On top of a mine-scouting drone, a 171 g laser scanner needs a platform above the computer. The platform rests on four M3 posts at (±45, ±48), measured from its centre with y forward. The scanner's own M3 posts stand on it at (±32, -47) and (±23, 30). Its 20 × 38 mm adapter board, centred at (-18, -22), has M3 holes at (-23, -36) and (-23, -16). The computer's sockets end about 11 mm below and its heat sink gives off 12 W, which has to get out. The scanner's lead plugs into the computer at (9, 40), from above, after the platform is on. Expect 5 g landings; we make ten a year.

The load is small: 0.171 × 49 = 8.4 N at 5 g, and the scanner's posts stand near the corner posts at the back. A 1.5 mm phenolic sheet is enough, routed to 102 × 110 mm, which leaves 6 to 7 mm from the post centres to the edge.

Heat decides the openings. With only 11 mm of air below, a closed sheet would trap the computer's warmth, so three windows of 30 × 44, 14 × 36 and 22 × 22 mm let it rise. They are placed between the scanner's feet and the adapter, and leave strips of at least 3.7 mm beside the screw holes.

A fourth window, 16 × 12 mm, lies exactly over the computer's socket, so the scanner's plug can be pushed in from above. All windows have 4 mm corners, which a router cuts without a special tool.

CAD program (CadQuery, mm):

```python
"""Deck."""

import cadquery as cq

M3_CLEAR = 3.4
CORNERS = [(-1, 1), (1, 1), (1, -1), (-1, -1)]
PLATE_T, PLATE_R = 1.5, 4
USB_HEADER_AT = (9, 40)
DECK_GRID = (90, 96)
DECK = (102, 110)
DECK_WINDOWS = [((9, 2), (30, 44)), ((39, 14), (14, 36)), ((-33, 14), (22, 22)), (USB_HEADER_AT, (16, 12))]
LIDAR_Y = -15
LIDAR_HOLES = [(-32, -32), (32, -32), (23, 45), (-23, 45)]
ADAPTER_AT = (-18, -22)
ADAPTER_HOLES = [(-5, -14), (-5, 6)]


def grid(size, centre=(0, 0)):
    """The four corners of a rectangle, clockwise from the front left."""
    return [(centre[0] + sx * size[0] / 2, centre[1] + sy * size[1] / 2) for sx, sy in CORNERS]


LIDAR_POSTS = [(x, LIDAR_Y + y) for x, y in LIDAR_HOLES]
ADAPTER_POSTS = [(ADAPTER_AT[0] + x, ADAPTER_AT[1] + y) for x, y in ADAPTER_HOLES]

deck = (
    cq.Workplane("XY")
    .box(*DECK, PLATE_T, centered=(True, True, False))
    .edges("|Z")
    .fillet(1.5 * PLATE_R)
    .faces(">Z")
    .workplane(origin=(0, 0, 0))
    .pushPoints(grid(DECK_GRID) + LIDAR_POSTS + ADAPTER_POSTS)
    .hole(M3_CLEAR)
)
for centre, size in DECK_WINDOWS:  # for the computer's warm air and the lidar's cable
    window = (
        cq.Workplane("XY")
        .center(*centre)
        .rect(*size)
        .extrude(PLATE_T)
        .edges("|Z")
        .fillet(PLATE_R)
    )
    deck = deck.cut(window)

result = deck
```
